- Carries the motor and reducer that turn a delta robot's tool. It hangs on three pillars under the robot's top plate.
- Datum: reducer axis and the plate's upper face.
- Reducer: pilot 64, flange 86 across on the upper face, eight M4 on a 79 circle from 22.5°. Its output face is 20 below the datum; a coupling 58 across reaches up to 15 below.
- Pillars: 16 across, on a 124 circle from 30°, with M6 threads.
- Underneath, a light plastic panel takes three M5 on a 110 circle from 90°.
- Two cable saddles on top, M5 at R65, at 198° and 318°.
- Loads: 36 N m peak. In a crash the shaft pulls with 5 kN, up to 31° off upright, which puts up to 3.7 kN on one pillar and 0.9 kN across it.
- 200 a year.

The coupling below leaves 15 mm under the reducer's seat. A plate 12 thick stays 3 mm above it.

The crash decides the strength. One pillar pulls with 3.7 kN, 22.5 mm outside the ring of M4 holes, and adds about 24 N m at its foot. A third of that ring, less its holes, is 72 mm wide: (83 + 24) N m / (72 × 12² / 6 mm³) = 62 MPa. 6061 is ample for that.

At 148 across, the plate covers the pillars' 124 circle with 4 mm beyond their edge. The pillar screws are sunk 6.5 from below, so their heads stay clear of the plastic panel. The M4 and M5 threads go right through.

I mill it from plate in two set-ups. The pilot bore has a lead-in at the top, where the reducer enters.

The part in OpenSCAD (millimetres):

```openscad
// Tool drive plate. z = 0 is its underside; the datum, its upper face, is at z = 12.

$fn = 96;
eps = 0.01;

CLEARANCE_M6 = 6.6;
COUNTERBORE_M6 = 11;
LEAD_IN = 0.5;
TOOL_DRIVE_PILOT = 64;
TOOL_DRIVE_RING = 79;
TOOL_PLATE_D = 148;
TOOL_PLATE_T = 12;
TOOL_PLATE_SINK = 6.5;

function polar(radius, angle) = [radius * cos(angle), radius * sin(angle)];

// Places on a bolt circle.
function ring(diameter, count, start = 0) =
    [for (k = [0 : count - 1]) polar(diameter / 2, start + 360 * k / count)];

PILLARS = ring(124, 3, 30);
BOWL_SCREWS = ring(110, 3, 90);
TRUNK_MOUNTS = [for (a = [318, 198]) polar(65, a)];  // on the tool drive plate
HOUSING_RING = ring(TOOL_DRIVE_RING, 8, 22.5);
TOOL_PLATE_M5 = concat(BOWL_SCREWS, TRUNK_MOUNTS);

// Cylinders along z.
module barrel(diameter, start, end, places = [[0, 0]]) {
    for (p = places)
        translate([p[0], p[1], start])
            cylinder(d = diameter, h = end - start);
}

module through(diameter, places = [[0, 0]]) {
    barrel(diameter, -eps, TOOL_PLATE_T + eps, places);
}

module lead_in(diameter, z, size = LEAD_IN) {
    translate([0, 0, z - size - eps])
        cylinder(r1 = diameter / 2 - eps, r2 = diameter / 2 + size + eps,
                 h = size + 2 * eps);
}

difference() {
    barrel(TOOL_PLATE_D, 0, TOOL_PLATE_T, $fn = 360);

    through(TOOL_DRIVE_PILOT, $fn = 240);
    lead_in(TOOL_DRIVE_PILOT, TOOL_PLATE_T, $fn = 240);
    through(4, HOUSING_RING);
    through(5, TOOL_PLATE_M5);

    through(CLEARANCE_M6, PILLARS);
    barrel(COUNTERBORE_M6, -eps, TOOL_PLATE_SINK, PILLARS);
}
```
